Fresh air for a storm lantern enters a round collar beside the hot chimney, and this insert must keep the two apart, guide the chimney, take the thrust of its spring and break up gusts before they reach the air tubes. From the spring's upper end as datum, the chimney, 47 mm across, slides through the centre; the spring, 53 mm outside, pushes up with 11 to 17 N; the collar's top is 11.8 mm above; its bore is 64.9 mm across below a step to 63.3 mm that lies 7.7 to 9.3 mm down, and the insert goes in from below. Two tube mouths, 15.7 mm across, open in the collar's wall 9 mm below the datum, air must still pass the insert from above and below, and the yearly need is 100,000.

Four jobs at one place suit one drawn shell of 0.35 mm galvanised steel.

A neck of 47.6 mm bore rises 10 mm round the chimney. It guides it with 0.3 mm all round and keeps its heat from the fresh air. At the neck's foot a flat shelf takes the spring, and the wall below, 55.6 mm across, surrounds the coils.

The flange stands 8.5 mm below the datum, level with the middle of the tube mouths, and closes about two thirds of the ring between wall and collar, which breaks up gusts. Four flats, 57.6 mm apart, cut the flange back and let the air past.

At the corners left between the flats, a short skirt fits the collar's bore. The spring pushes the flange up against the collar's step, and dimples pressed into the collar under the skirt keep the sleeve from dropping.

The model, in OpenSCAD:

```openscad
/*
Inner sleeve.
*/

$fn = 96;

T = 0.35;
THROUGH = 70; // a cut that passes right through
CHIMNEY_R = 23.5;
COLLAR_R = 32.8;
GUIDE_R = CHIMNEY_R + 0.3;
// second guide, spring seat and baffle
SLEEVE_R = 27.8;
SLEEVE_H = 8.5;
SLEEVE_SKIRT = 2.8;
SLEEVE_FLATS = 57.6;
GUIDE_H = 10; // the chimney slides in a drawn neck, which keeps its heat from the fresh air
SLEEVE = [ // x, y, corner radius
    [GUIDE_R + T, GUIDE_H, 0],
    [GUIDE_R + T, T, 0.8],
    [SLEEVE_R, T, 1.2],
    [SLEEVE_R, -SLEEVE_H, 0.8],
    [COLLAR_R - T, -SLEEVE_H, 1.3],
    [COLLAR_R - T, -SLEEVE_H - SLEEVE_SKIRT, 0]
];
BEND_STEPS = 6; // facets in each rounded corner

function xy(row) = [row[0], row[1]];
function way(a, b) = (xy(b) - xy(a)) / norm(xy(b) - xy(a));
function right(v) = [v[1], -v[0]];
function reversed(rows) = [for (i = [len(rows) - 1 : -1 : 0]) rows[i]];

// The profile that runs parallel to the rows, so far to their right.
function shifted(rows, by) =
    let (last = len(rows) - 1,
         ways = [for (i = [0 : last - 1]) way(rows[i], rows[i + 1])])
    [for (i = [0 : last])
        let (before = ways[max(i - 1, 0)],
             after = ways[min(i, last - 1)],
             p = xy(rows[i]) + by * right(before + after) / (1 + before * after),
             r = rows[i][2])
        [p[0], p[1], r > 0 ? r + by * sign(cross(before, after)) : 0]];

// Closed outline of straights and arcs through the rows, whose rounded corners are square.
function bent(rows) =
    let (n = len(rows))
    [for (i = [0 : n - 1])
        let (corner = xy(rows[i]),
             r = rows[i][2],
             before = way(rows[i], rows[(i + n - 1) % n]),
             after = way(rows[i], rows[(i + 1) % n]),
             steps = r > 0 ? BEND_STEPS : 0)
        for (k = [0 : steps])
            let (a = 90 * k / BEND_STEPS)
            corner + r * (before * (1 - sin(a)) + after * (1 - cos(a)))];

module shell(rows, t = T) {
    rotate_extrude($fn = 180)
        polygon(bent(concat(rows, reversed(shifted(rows, t)))));
}

module sleeve() {
    intersection() {
        shell(SLEEVE);
        cube([SLEEVE_FLATS, SLEEVE_FLATS, THROUGH], center = true); // air passes the baffle at four flats
    }
}

sleeve();
```
